- Last gear and output shaft of a servo, in one rigid unit.
- Datum: lower face of the lower bearing, z 0.
- Two ball bearings, 6 × 10 × 2.5 mm. At z 0 to 2.5 the case holds the inner ring; at z 9.9 to 12.4 it holds the outer ring.
- Driven by a 13-tooth pinion, module 0.4, 20°, shift +0.5, at 11.15 mm, z 1.7 to 6.5. Ratio 42:13.
- Above that pinion a 15 mm wheel turns at z 6.5 to 9.
- Potentiometer shaft from below: blade 2 mm thick, tip at z 6.8.
- A 2 mm steel stop pin at 6.2 mm radius, top at z 9.7. At mid-travel it stands opposite the pinion, in line with the potentiometer's blade.
- Horn: standard 25-tooth spline, 5.9/5.3 mm, z 13.2 to 17.1, M3 screw.
- 1.43 N m, with 95 N sideways at z 17.4.
- Low mass; 50,000 a year.

With the lower bearing's inner ring fixed, this gear must hold the outer ring. A skirt 12.4 mm across hangs below the wheel for it. The upper bearing presses on a 6.006 mm journal.

The shaft between them is 6.5 mm thick, which leaves 0.4 mm to the 15 mm wheel passing beside it.

The shaft's weakest section is the 5.2 mm run-out groove under the spline, round the M3 thread. Torsion there is 58 MPa and bending 36 MPa. The wheel's teeth are stressed harder: 1.43 N m puts 170 N on them at 8.4 mm radius, and one tooth alone then bends at its root with about 240 MPa (Lewis, form factor 0.4). 7075-T6 yields at about 500 MPa, so it has a twofold reserve there, at a third of steel's mass.

The wheel has 42 teeth and a 4.5 mm face. A slot of 4.4 × 1.95 mm keys the potentiometer. It is 0.05 mm narrower than the blade, so there is no play. The stop pin presses into a reamed 1.98 mm hole.

Turning from both ends gives the form. Broaching, milling, reaming and hobbing follow, then hard anodising for the tooth flanks. The bearing seats, pin hole and thread are masked, as the 25 µm coat would add 25 µm to the journal's diameter and ruin its 6 µm press.

CAD program (build123d, mm):

```python
"""Output gear. Its origin is the wheel's lower face, 1.7 mm above the brief's datum; the heights among the constants count from 25.4 mm below that datum."""

from collections import namedtuple
from math import acos, cos, pi, radians, sin, tan
from build123d import *

Gear = namedtuple("Gear", "module teeth shift z face coat swell", defaults=[0, 0])
pressure_angle, backlash, tip_cut = 20, 0.02, 0.04  # each finished tooth is thinned by backlash, and each gear topped by tip_cut
anodise = 0.025  # hard coat of the aluminium gears; half of it grows outward
output_wheel = Gear(0.4, 42, -0.11, 27.1, 4.5, anodise)
stop_r = 6.2
stop_d = 2
stop_z = 28.8
reamed_press = 0.02  # of the stop pin in its H7 hole
Bearing = namedtuple("Bearing", "bore outside width z")
upper, lower = (Bearing(6, 10, 2.5, z) for z in (35.3, 25.4))  # MR106, open
metal_press = 0.006
journal_d, lower_seat_d = upper.bore + metal_press, lower.outside - metal_press
shaft_d, skirt_d, relief_d, relief_h = 6.5, 12.4, 8.4, 0.3
horn_thread, horn_thread_l, horn_drill_d, horn_drill_l = 3, 6, 2.5, 7.5  # depths
socket_l, socket_w, socket_z, socket_lead_in = 4.4, 1.95, 32.5, 0.3  # keys the potentiometer
spline_teeth, spline_d, spline_root_d, spline_land, spline_z, total_h = 25, 5.9, 5.3, 0.08, 38.6, 42.5  # 25T servo spline
neck_d, neck_w = 5.2, 0.5  # run-out under the spline
DOWN = (Align.CENTER, Align.CENTER, Align.MAX)


def level(z):
    return Plane.XY.offset(z)


def at_angle(r, angle):
    return r * cos(angle), r * sin(angle)


def tip_d(gear):
    return gear.module * (gear.teeth + 2 + 2 * gear.shift) - tip_cut


def root_d(gear):
    return gear.module * (gear.teeth - 2.5 + 2 * gear.shift)


def thinning(gear):
    """How much thinner a tooth is cut: its backlash, room to swell, and what the coat adds to its two flanks."""
    return round(backlash + gear.swell + gear.coat / cos(radians(pressure_angle)), 3)


def tooth_outline(gear, z=0, outside=None, inside=None):
    """Involute teeth between two diameters, a tooth on +X."""
    alpha, thin = radians(pressure_angle), thinning(gear)
    base = gear.module * gear.teeth / 2 * cos(alpha)
    tip, root = (outside or tip_d(gear)) / 2, (inside or root_d(gear)) / 2
    foot = max(base, root)

    def half_tooth(r):
        roll = acos(min(base / r, 1))
        return (pi / 2 + 2 * gear.shift * tan(alpha) - thin / gear.module) / gear.teeth + tan(alpha) - alpha - tan(roll) + roll

    radii = [root if base - root < 0.1 else foot] + [foot + (tip - foot) * k for k in (0.3, 0.65, 1)]
    edges = []
    for k in range(gear.teeth):
        mid, step = 2 * pi * k / gear.teeth, 2 * pi / gear.teeth
        rise, fall = ([at_angle(r, mid + side * half_tooth(r)) for r in radii] for side in (-1, 1))
        gap = [at_angle(root, mid + a) for a in (half_tooth(root), step / 2, step - half_tooth(root))]
        edges += [Edge.make_spline([Vector(p) for p in flank]) for flank in (rise, fall[::-1])]
        edges += [Edge.make_three_point_arc(rise[-1], at_angle(tip, mid), fall[-1]), Edge.make_three_point_arc(*gap)]
        if radii[0] > root:
            edges += [Edge.make_line(at_angle(root, mid - half_tooth(root)), rise[0]), Edge.make_line(fall[0], gap[0])]
    return Sketch([Face(Wire(edges)).translate((0, 0, z))])


def spline_corners(grow=0):
    """The V teeth of the 25T servo spline, with a narrow land at tip and root."""
    tip, root, step = (spline_d + grow) / 2, (spline_root_d + grow) / 2, 2 * pi / spline_teeth
    tip_half, root_half = spline_land / spline_d, step / 2 - spline_land / spline_root_d
    tooth = [(root, -root_half), (tip, -tip_half), (tip, tip_half), (root, root_half)]
    return [at_angle(r, k * step + turn) for k in range(spline_teeth) for r, turn in tooth]


def spline_outline(z, grow=0):
    with BuildSketch(level(z)) as teeth:
        Polygon(*spline_corners(grow), align=None)
    return teeth.sketch


out_skirt, out_stop, out_socket, out_shoulder, out_spline, out_top = (z - output_wheel.z for z in (lower.z, stop_z, socket_z, upper.z, spline_z, total_h))
out_mouth = out_skirt + lower.width + relief_h
spline_chamfer = 0.4

with BuildPart() as gear:
    extrude(spline_outline(out_spline), amount=out_top - out_spline)
    with BuildSketch(Plane.XZ):
        r = spline_d / 2
        Polygon((r - spline_chamfer, out_top), (r + 0.1, out_top - spline_chamfer - 0.1), (r + 0.1, out_top), align=None)
    revolve(axis=Axis.Z, mode=Mode.SUBTRACT)
    with BuildSketch(Plane.XZ):
        seat, neck_z = journal_d / 2, out_spline - neck_w
        Polygon((0, out_skirt), (skirt_d / 2, out_skirt), (skirt_d / 2, 0), (shaft_d / 2, 0), (shaft_d / 2, out_shoulder), (seat, out_shoulder),
                (seat, neck_z - 0.2), (r, neck_z), (neck_d / 2, neck_z), (neck_d / 2, out_spline), (0, out_spline), align=None)
    revolve(axis=Axis.Z)
    extrude(tooth_outline(output_wheel), amount=output_wheel.face)
    # Bearing seat, potentiometer socket with its lead-in, and the stop pin's hole
    with BuildSketch(Plane.XZ):
        seat, seat_z = lower_seat_d / 2, out_skirt + lower.width
        Polygon((0, out_skirt), (seat + 0.2, out_skirt), (seat, out_skirt + 0.2), (seat, seat_z), (relief_d / 2, seat_z), (relief_d / 2, out_mouth),
                (0, out_mouth), align=None)
    revolve(axis=Axis.Z, mode=Mode.SUBTRACT)
    with BuildSketch(level(out_mouth)):
        SlotOverall(socket_l, socket_w)
    extrude(amount=out_socket - out_mouth, mode=Mode.SUBTRACT)
    chamfer(gear.faces().filter_by(Plane.XY).sort_by_distance((0, relief_d / 4, out_mouth))[0].inner_wires().edges(), socket_lead_in)
    with Locations((-stop_r, 0, output_wheel.face)):
        CounterSinkHole((stop_d - reamed_press) / 2, stop_d / 2 + 0.1, output_wheel.face - out_stop, 90)
    # M3 for the horn screw
    with Locations((0, 0, out_top)):
        CounterSinkHole(horn_thread / 2, horn_thread / 2 + 0.15, horn_thread_l, 90)
        Cylinder(horn_drill_d / 2, horn_drill_l, align=DOWN, mode=Mode.SUBTRACT)

result = gear.part
```
